Users change the syringe by hand. This part clamps the plunger's foot to the slider that drives it, without pushing the plunger sideways in its glass barrel.

Heights are from the slider's top face. The slider has an upright hole tapped M12 x 1 to 8.2 mm deep, with a flat floor at 10 mm. On the floor rests the plunger's button, 8 mm across and 3 mm thick. The 2.5 mm plunger rises from it and may stand up to 1 mm off centre. With the slider at the top, the barrel's end is 10 mm above the face, and a fixed plate edge is 9 mm from the hole's axis, between 0 and 2 mm up.

The plunger pushes and pulls with up to 15 N. 200 a year; dry, but wiped with ethanol.

This is a hollow screw: an M12 x 1 stud 8 mm long under a 16 mm head, turned in 303 stainless.

The 5 mm through bore leaves the 2.5 mm plunger 1.25 mm to either side, so the button is clamped wherever the barrel has centred it. The stud's end still bears on the button from 5 to 8 mm diameter.

The stud is longer than the 7 mm down to the button, so the head stops 1 mm above the slider and the force always goes into the button. About six turns of thread are engaged. A 1.5 mm relief under the head lets the thread run out.

The head is 7 mm high and knurled for fingers. Tightened, its top is 8 mm above the slider, 2 mm below the barrel, and its rim passes the fixed plate with 1 mm to spare.

The part in build123d (millimetres):

```python
"""Plunger knob."""

from build123d import *

KNOB_THREAD = 12


def stud(d, pitch, length):
    """The outline of a threaded end under a shoulder at z = 0: chamfer, thread, relief."""
    root, relief = d / 2 - 0.7 * pitch, max(1, 1.5 * pitch)
    return [(root, -length), (d / 2, d / 2 - root - length), (d / 2, -relief), (root, -relief), (root, 0)]


def head(d, height, edge=0.5):
    return [(d / 2, 0), (d / 2, height - edge), (d / 2 - edge, height)]


KNOB_H = 7
KNOB_STUD = 8
KNOB_BORE = 5
KNOB = stud(KNOB_THREAD, 1, KNOB_STUD) + head(16, KNOB_H)
outline = KNOB
bore = KNOB_BORE

with BuildPart() as piece:
    with BuildSketch(Plane.XZ):
        Polygon((bore / 2, outline[0][1]), *outline, (bore / 2, outline[-1][1]), align=None)
    revolve(axis=Axis.Z)

result = piece.part
```
